- The visible tub that closes a 30 kg benchtop laboratory machine from below.
- Datum: middle of the base, on the bench; X right, Y rear, Z up.
- Chassis plate: lies on the tub's floor at Z 14, from X −255 to 272 and Y −166 to 166. It carries all the machinery.
- Four rubber feet, 10 mm high, at (±240, ±135): each is held by an M4 screw into the chassis, through the floor.
- Upper cover: starts at Z 72.6, 600 × 374 mm outside.
- Cooling: a 40 mm fan draws air in through a 100 × 60 mm opening in the chassis, centred at (−108, 100).
- Spilt liquid drips down at X −284 and 293, Y 41 to 94, and must run out. The chassis is notched for this at (−249, 55) and (266, 55).
- Flame-retardant, wiped with disinfectant. 100 a year.

The chassis carries the machine, so this shell is only a skin. Its floor is clamped between chassis and feet. Even with 30 kg on two feet, each presses 150 N on about 300 mm² of floor, or 0.5 MPa.

An open tub without bosses suits vacuum forming, which needs one cheap form where injection moulding needs a two-part tool. The form makes the inner shape, so the floor fits the chassis. Flame-retardant ABS, 4 mm thick, is painted afterwards.

The walls lean out, 4 degrees at front and rear and 8 to 10 degrees at the ends, so the shell comes off its form. Outside radii are 32 mm at the left end of the floor, 18 mm at the right and 15 mm elsewhere. The chassis still lies on flat floor.

A router cuts the rest: four 4.5 mm foot holes, two 8 mm drains and eight air slots of 50 × 6 mm. The slots give 2,300 mm², twice the fan's opening.

The model, in FreeCAD:

```python
"""Lower shell."""

import FreeCAD as App
import Part
from FreeCAD import Vector

CLEAR = {2: 2.2, 2.5: 2.9, 3: 3.4, 4: 4.5, 5: 5.5}
BASE_X, BASE_Y = 300, 187  # half sizes at the seam
FOOT_H = 10
TUB_TOP = 72
TUB_WALL = 4
CORNER_R = 15
TUB_LEFT, TUB_LEFT_R, TUB_RIGHT, TUB_RIGHT_R, TUB_SIDE = -291, 32, 289, 18, 182.7  # at the floor
FEET = [(x, y) for x in (-240, 240) for y in (-135, 135)]
VENT_AT, VENT_SLOTS, VENT_PITCH, VENT_L, VENT_W = (-108, 100), 8, 12, 50, 6  # air inlet in the floor
DRAINS, DRAIN_D = [(-249, 55), (266, 55)], 8  # spilt liquid runs out here
CHASSIS_BOTTOM = FOOT_H + TUB_WALL


def spaced(middle, count, pitch):
    return [middle + (k - (count - 1) / 2) * pitch for k in range(count)]


def outline(*corners):
    """A face through corners."""
    points = [Vector(*c) for c in corners]
    return Part.Face(Part.makePolygon(points + points[:1]))


def holes(points, z, d, depth):
    """Cutters for holes down from a height."""
    return [Part.makeCylinder(d / 2, depth, Vector(x, y, z), Vector(0, 0, -1)) for x, y in points]


def slot(x, y, z, length, width, depth):
    """Cutter for a slot along y, to a depth on both sides of z."""
    r, h = width / 2, (length - width) / 2
    low = z - depth
    a, b = Vector(x + r, y - h, low), Vector(x + r, y + h, low)
    c, d = Vector(x - r, y + h, low), Vector(x - r, y - h, low)
    wire = Part.Wire([
        Part.LineSegment(a, b).toShape(),
        Part.Arc(b, Vector(x, y + h + r, low), c).toShape(),
        Part.LineSegment(c, d).toShape(),
        Part.Arc(d, Vector(x, y - h - r, low), a).toShape(),
    ])
    return Part.Face(wire).extrude(Vector(0, 0, 2 * depth))


def tub_form(inset):
    floor = FOOT_H + inset
    left, right = TUB_LEFT + inset, TUB_RIGHT - inset
    form = outline((inset - BASE_X, -BASE_X, TUB_TOP), (left, -BASE_X, floor),
                   (right, -BASE_X, floor), (BASE_X - inset, -BASE_X, TUB_TOP)).extrude(Vector(0, 2 * BASE_X, 0))
    for x, r in ((left, TUB_LEFT_R - inset), (right, TUB_RIGHT_R - inset)):
        corner = Vector(x, 0, floor)
        form = form.makeFillet(r, [e for e in form.Edges if e.CenterOfMass.distanceToPoint(corner) < 0.01])

    across = outline((-2 * BASE_X, inset - BASE_Y, TUB_TOP), (-2 * BASE_X, inset - TUB_SIDE, FOOT_H),
                     (-2 * BASE_X, TUB_SIDE - inset, FOOT_H), (-2 * BASE_X, BASE_Y - inset, TUB_TOP))
    form = form.common(across.extrude(Vector(4 * BASE_X, 0, 0))).Solids[0]
    edges = [e for e in form.Edges if e.BoundBox.YLength < 20 and e.CenterOfMass.z < TUB_TOP - 1]
    return form.makeFillet(CORNER_R - inset, edges)


shell = tub_form(0).cut(tub_form(TUB_WALL))
cutters = holes(FEET, CHASSIS_BOTTOM, CLEAR[4], TUB_WALL)
cutters += holes(DRAINS, CHASSIS_BOTTOM, DRAIN_D, TUB_WALL)
cutters += [slot(x, VENT_AT[1], FOOT_H, VENT_L, VENT_W, 2 * TUB_WALL)
            for x in spaced(VENT_AT[0], VENT_SLOTS, VENT_PITCH)]

result = shell.cut(cutters)
Part.show(result)
```
